The lid shuts the top of a thrown robot's hull against 1 m of water and carries electronics and controls; 200 a year. From the hull's centre at axle height (x aft, y right, z up, mm), the tub's rim is at z 27, x −98/97, y ±71, round a cavity x −93/88, y ±65.5, R6.5, with M2.5 threads at x −40.2/−3.2/33.8, y ±68.2 and x −82.5/−71/63/78, y ±67.8, and props at the latter x, y ±22, z 26.5. Boards hang at z 23 from M2.5 screws at x −40/50, y 15.5/55.5 and, for a radio cooled upward at z 29.7, x −52/2, y −55.5/−26.5; M16, M12 and M8 panel parts sit at (46.5, −48), (46.5, −28) and (−83.5, −41.5), the last under a flush tabbed cap, 3 mm accessory pegs at x −73/66/78, y −17.5/6.5, and a folded arm above z 29.2, y −16/5, x > −65.

Sealing, heat and many threads in one thin plate point to 6061-T6, milled from both faces and anodised; 200 a year doesn't call for a casting tool.

A spigot enters the cavity with 0.1 mm of play a side. Its groove leaves 1.2 mm for a 1.5 mm O-ring, a squeeze of a fifth that doesn't depend on screw force.

Pockets from below leave skins of 1.3 mm at the thinnest, with ribs down to z 26.5 that meet the props. One metre of water is 0.01 MPa; over the largest pocket, 55 mm wide, that gives 0.5 x 0.01 x 55² / 1.3² = 9 MPa. The pocket over the radio stops at z 30.5, so a 1 mm pad is squeezed to 0.8.

The arm's groove is 24 mm wide for a 21 mm blade, with its floor at z 29, 0.2 mm under the blade. The peg seats are blind, so they can't leak. Eight bosses carry the boards' threads, and the 22 lid screws sit in counterbores.

The part in CadQuery (millimetres):

```python
"""Lid."""

import math
import cadquery as cq

SIDES = (-1, 1)
PITCH = {2: 0.4, 2.5: 0.45, 3: 0.5, 4: 0.7, 5: 0.8, 6: 1, 8: 0.75, 12: 1, 16: 1}  # fine from M8 up
CLEAR = {2: 2.4, 2.5: 2.7, 3: 3.4}  # M2.5 close, so that the O-ring under a sealing screw's head has a seat
SPOT = {2: 4.2, 2.5: 4.8}
THREAD = 5.3  # depth of the blind M2.5 threads
CORD_GROOVE = 2
CORD_ROOM = 1.2
LEAD_IN = 0.4
SLIP = 0.1  # play round a spigot, a side
HALF_WIDTH, INNER = 71, 65.5
NOSE, TAIL, END_WALL = -98, 93, 5
RIM = 27
TOP = 31
CAVITY, CAVITY_R = (NOSE + END_WALL, TAIL - END_WALL, -INNER, INNER), 6.5
LID_TAIL = 97
BOSS_D = 5.8
PROP_Y = 22
FRONT_PROPS = (-82.5, -71)
REAR_PROPS = (63, 78)
PANEL_TOP, RECESS_FLOOR = 32.2, 31.8
PANEL, PANEL_R = (-66.7, 60.4, -65, 65), 3
RECESS, RECESS_R = [(-61, 60), (-36, 24), (30, 24), (30, 60)], 2  # the right one; the left is its mirror image
ARM_GROOVE, GROOVE_FLOOR = (-66.7, -17.5, 6.5), 29  # its front end and its two sides
PEG_SEATS, PEG_D, PEG_FLOOR = [(x, y) for x in (-73, 66, 78) for y in ARM_GROOVE[1:]], 3, 27.8  # blind seats for the pegs of accessories
SPIGOT_END, SPIGOT_WALL, SEAL_Z, RIB_Z = 23, 2.5, 25, 26.5
LID_ROOM = (CAVITY[0] + SPIGOT_WALL, CAVITY[1] - SPIGOT_WALL, SPIGOT_WALL - INNER, INNER - SPIGOT_WALL)
LID_POCKETS = {29.6: [(LID_ROOM[0], -76, -18.5, 18.5), (LID_ROOM[0], -67, 25.5, LID_ROOM[3]), (60.5, LID_ROOM[1], 25.5, LID_ROOM[3]),
                      (60.5, LID_ROOM[1], LID_ROOM[2], -25.5), (60.5, LID_ROOM[1], 9.5, 18.5)],
               30.5: [(-65, 35, LID_ROOM[2], -19), (-65, 58.5, 8, LID_ROOM[3])],
               27.7: [(-65, 63, -17.5, 6.5)]}  # by the height of their ceiling
LID_POCKET_R = CAVITY_R - SPIGOT_WALL
SCREW_SEAT = 28.5
EDGE_Y = 68.2
EDGE_SCREWS = [(x, s * EDGE_Y) for x in (-40.2, -3.2, 33.8) for s in SIDES]
CORNER_SCREWS = [(x, s * (EDGE_Y - 0.4)) for x in FRONT_PROPS + REAR_PROPS for s in SIDES]
PROP_SCREWS = [(x, s * PROP_Y) for xs in (FRONT_PROPS, REAR_PROPS) for s in SIDES for x in xs]
SWITCH_AT, CHARGE_AT, PORT_AT = (46.5, -48), (46.5, -28), (-83.5, -41.5)
PORT_D = 15
PORT_TAB = 16
PORT_TAB_W = 7.5
PORT_TAB_R = 2.2
PORT_BLEND = 6
PORT_FLOOR = 29.4
SCOOP_AT, SCOOP_D, SCOOP_FLOOR = (PORT_AT[0], PORT_AT[1] + PORT_D / 2), 5, 28.4  # lets a nail under the cap's rim
ANCHOR_Y, ANCHOR_D = -12, 3  # the peg under the cap's tab, from the port's middle
MAIN_BOARD_HOLES = [(x, y) for x in (-40, 50) for y in (15.5, 55.5)]
RADIO_HOLES = [(x, y) for x in (-52, 2) for y in (-55.5, -26.5)]


def grown(rect, by):
    return rect[0] - by, rect[1] + by, rect[2] - by, rect[3] + by


def about(centre, size):
    return centre[0] - size[0] / 2, centre[0] + size[0] / 2, centre[1] - size[1] / 2, centre[1] + size[1] / 2


def block(span, z0, z1, r=0):
    """A block from z0 to z1 with upright edges of radius r."""
    x0, x1, y0, y1 = span
    body = cq.Workplane("XY", origin=((x0 + x1) / 2, (y0 + y1) / 2, z0)).rect(x1 - x0, y1 - y0).extrude(z1 - z0)
    return body.edges("|Z").fillet(r) if r else body


def pins(points, d, z0, z1):
    """Upright cylinders from z0 to z1."""
    return cq.Workplane("XY", origin=(0, 0, z0)).pushPoints(points).circle(d / 2).extrude(z1 - z0)


def port_shape(z0, z1):
    tab = block(about((0, -PORT_TAB / 2), (PORT_TAB_W, PORT_TAB)), z0, z1, PORT_TAB_R)
    # the corners at which the tab's sides meet the round
    x = PORT_TAB_W / 2
    y = -math.sqrt((PORT_D / 2) ** 2 - x ** 2)
    corners = cq.selectors.BoxSelector((-x - 0.5, y - 0.5, z0 - 1), (x + 0.5, y + 0.5, z1 + 1))
    return pins([(0, 0)], PORT_D, z0, z1).union(tab).edges("|Z").edges(corners).fillet(PORT_BLEND)


# plate and raised panel
lid = block((NOSE, LID_TAIL, -HALF_WIDTH, HALF_WIDTH), RIM, TOP)
lid = lid.union(block(PANEL, RIM, PANEL_TOP, PANEL_R).faces(">Z").edges().chamfer(PANEL_TOP - TOP))
recess = (
    cq.Workplane("XY", origin=(0, 0, RECESS_FLOOR))
    .polyline(RECESS).close()
    .extrude(PANEL_TOP - RECESS_FLOOR)
    .edges("|Z").fillet(RECESS_R)
)
lid = lid.cut(recess).cut(recess.mirror("XZ"))
groove_from, *groove_sides = ARM_GROOVE
lid = lid.cut(block((groove_from, LID_TAIL + 5, *groove_sides), GROOVE_FLOOR, GROOVE_FLOOR + 5, RECESS_R))

# spigot with its seal groove
spigot = block(grown(CAVITY, -SLIP), SPIGOT_END, RIM, CAVITY_R - SLIP).faces("<Z").edges().chamfer(LEAD_IN)
lid = lid.union(spigot)
seal_span = (SEAL_Z - CORD_GROOVE / 2, SEAL_Z + CORD_GROOVE / 2)
seal = block(CAVITY, *seal_span, CAVITY_R).cut(block(grown(CAVITY, -CORD_ROOM), *seal_span, CAVITY_R - CORD_ROOM))
lid = lid.cut(seal)

# pockets, which leave the bosses standing
bosses = MAIN_BOARD_HOLES + RADIO_HOLES
posts = pins(bosses, BOSS_D, SPIGOT_END, TOP)
for ceiling, spans in {RIB_Z: [LID_ROOM], **LID_POCKETS}.items():
    for span in spans:
        lid = lid.cut(block(span, SPIGOT_END, ceiling, LID_POCKET_R).cut(posts))

# blind threads, drilled two pitches deeper
lid = lid.cut(pins(bosses, 2.5, SPIGOT_END, SPIGOT_END + THREAD))
lid = lid.cut(pins(bosses, 2.5 - PITCH[2.5], SPIGOT_END, SPIGOT_END + THREAD + 2 * PITCH[2.5]))

# screws
screws = EDGE_SCREWS + CORNER_SCREWS + PROP_SCREWS
lid = lid.cut(pins(screws, CLEAR[2.5], RIB_Z, SCREW_SEAT))
lid = lid.cut(pins(screws, SPOT[2.5], SCREW_SEAT, PANEL_TOP))
for x, y in EDGE_SCREWS:
    notch = about((x, math.copysign(HALF_WIDTH, y)), (SPOT[2.5], 2 * (HALF_WIDTH - EDGE_Y)))
    lid = lid.cut(block(notch, SCREW_SEAT, TOP))

# port, peg seats and openings
lid = lid.cut(port_shape(PORT_FLOOR, TOP).translate((*PORT_AT, 0)))
lid = lid.cut(pins([SCOOP_AT], SCOOP_D, SCOOP_FLOOR, TOP))
lid = lid.cut(pins([(PORT_AT[0], PORT_AT[1] + ANCHOR_Y)], ANCHOR_D, PEG_FLOOR, TOP))
lid = lid.cut(pins(PEG_SEATS, PEG_D, PEG_FLOOR, TOP))
for spot, size in ((SWITCH_AT, 16), (CHARGE_AT, 12), (PORT_AT, 8)):
    lid = lid.cut(pins([spot], size, RIB_Z, PANEL_TOP))

result = lid
```
